This arm carries the right drive wheel of a hospital robot and lets it move 10 mm up and down. Distances run from the wheel's axis and from the gearbox's mounting face, outboard of which the wheel begins at 43 mm: the gearbox has a 30 mm pilot and four M5 screws on a 48 mm circle; the axle runs in two 17 × 35 × 10 bearings; the pivot, 95 mm ahead and 50 below, has flanged bushes 14 mm outside, with 1 mm flanges, in a 34.2 mm fork; a 30 mm cross beam meets the inboard face 50 ahead and 26 below, with an M8 screw and 5 mm dowels 9.5 mm before and behind it, the rear one with a 6.5 × 1.5 mm collar. A 22 mm spring presses down with 66 N, 58 mm behind, 8 above and 16 outboard, round an upright 12 mm rod. The tyre carries 140 N, at worst 355 N; 300 a year.

Bearings, gearbox and pivot must stay parallel, so one solid piece carries them all. I mill it from 6061-T6 plate and tumble it.

- The arm is 32 mm thick. With two bush flanges it fills 34 mm of the fork and leaves 0.2 mm of play.
- The bearings sit in a 35 mm bore, 20 mm deep from outboard. The 30 mm pilot bore leaves a shoulder behind them.
- The boss has a 31 mm radius, which keeps about 4 mm of metal on both sides of the gearbox screws.
- A tapered web runs from the boss to the pivot eye.
- The tail is 16 mm high and puts the spring's seat 8 mm above the axis. Its 28 × 13 mm slot runs fore and aft, so the upright rod stays free as the arm tilts.
- A 7 × 1.7 mm counterbore catches the rear dowel's collar, and 0.4 mm chamfers lead bearings and bushes in.

The part in CadQuery (millimetres):

```python
"""Mirrored swing arm, for the right wheel. z = 0 is the gearbox's mounting face and z runs outboard; once mirrored, y is down."""

import math
import cadquery as cq

CLEAR = {2.9: 3.2, 3: 3.4, 3.5: 3.8, 4: 4.5, 5: 5.5, 6: 6.6, 8: 8.5, 10: 10.5}
LEAD_IN = 0.4
WHEEL_D = 160
AXLE_Z = WHEEL_D / 2
ARM_T = 32
ARM_R = 31
EYE_R = 13
TAIL_L = 78
TAIL_H = 16
PIVOT_Y, PIVOT_Z = -95, 30  # far ahead and low, so that a newton of braking takes only 0.32 N off the tyre
ARM_DROP = AXLE_Z - PIVOT_Z
ARM_L, ARM_SLOPE = math.hypot(PIVOT_Y, ARM_DROP), math.degrees(math.atan2(ARM_DROP, -PIVOT_Y))
BEAM_AT = (-50, -26)
BEAM_THREAD = (8, 20)
BEAM_DOWEL = (5, 20)
BEAM_DOWEL_X = 9.5
DIAMOND_SEAT = (7, 1.7)
WHEEL_BEARING = (17, 35, 10)  # 6003
GEAR_PILOT = 30
GEAR_PCD = 48
PIVOT_BUSH = (12, 14, 9, 20)
SPRING_Y = 58
ROD_SLOT = (28, 13)
SIDES = (-1, 1)


def sin(degrees):
    return math.sin(math.radians(degrees))


def cos(degrees):
    return math.cos(math.radians(degrees))


def polar(r, azimuth):
    return r * sin(azimuth), -r * cos(azimuth)


def circle(pcd, start=45):
    return [polar(pcd / 2, start + 90 * k) for k in range(4)]


def pair(x, y=0, at=(0, 0)):
    """Two points on opposite sides of a middle."""
    return [(at[0] + s * x, at[1] + s * y) for s in SIDES]


def shifted(points, by):
    return [(x + by[0], y + by[1]) for x, y in points]


BEAM_DOWELS = pair(BEAM_DOWEL_X)


def make_swing_arm():
    """The left arm. The axle runs along z and y is up; the pivot lies toward -x and the spring's tail toward +x."""
    lean = math.degrees(math.asin((ARM_R - EYE_R) / ARM_L))
    pivot = (PIVOT_Y, -ARM_DROP)
    dowels = shifted(BEAM_DOWELS, BEAM_AT)

    # The web's edges are tangent to the hub and to the eye at these azimuths
    upper, lower = 180 + ARM_SLOPE + lean, ARM_SLOPE - lean
    eye_upper, eye_lower = shifted([polar(EYE_R, upper), polar(EYE_R, lower)], pivot)

    # Fillets between the hub and the tail
    neck_r = 10
    neck = math.degrees(math.asin((TAIL_H / 2 + neck_r) / (ARM_R + neck_r)))
    neck_x = (ARM_R + neck_r) * cos(neck)

    arm = (
        cq.Workplane("XY")
        .moveTo(TAIL_L, -TAIL_H / 2)
        .lineTo(TAIL_L, TAIL_H / 2)
        .lineTo(neck_x, TAIL_H / 2)
        .tangentArcPoint(polar(ARM_R, 90 + neck), relative=False)
        .tangentArcPoint(polar(ARM_R, upper), relative=False)
        .lineTo(*eye_upper)
        .tangentArcPoint(eye_lower, relative=False)
        .lineTo(*polar(ARM_R, lower))
        .tangentArcPoint(polar(ARM_R, 90 - neck), relative=False)
        .tangentArcPoint((neck_x, -TAIL_H / 2), relative=False)
        .close()
        .extrude(ARM_T)
    )
    arm = (
        arm.faces(">Z")
        .workplane(origin=(0, 0, ARM_T))
        .cboreHole(GEAR_PILOT, WHEEL_BEARING[1], 2 * WHEEL_BEARING[2])
        .pushPoints([pivot])
        .hole(PIVOT_BUSH[1])
        .pushPoints(dowels)
        .hole(BEAM_DOWEL[0])
    )
    seat = cq.Workplane("XY").pushPoints([dowels[1]]).circle(DIAMOND_SEAT[0] / 2).extrude(DIAMOND_SEAT[1])
    arm = arm.cut(seat)
    arm = arm.faces("<Z or >Z").edges("%CIRCLE").filter(lambda e: e.IsClosed()).chamfer(LEAD_IN)
    arm = (
        arm.pushPoints(circle(GEAR_PCD))
        .hole(CLEAR[5])
        .pushPoints([BEAM_AT])
        .hole(CLEAR[BEAM_THREAD[0]])
    )
    slot = (
        cq.Workplane("XZ")
        .pushPoints([(SPRING_Y, ARM_T / 2)])
        .slot2D(*ROD_SLOT)
        .extrude(TAIL_H, both=True)
    )
    return arm.cut(slot)


result = make_swing_arm().mirror("XZ")
```
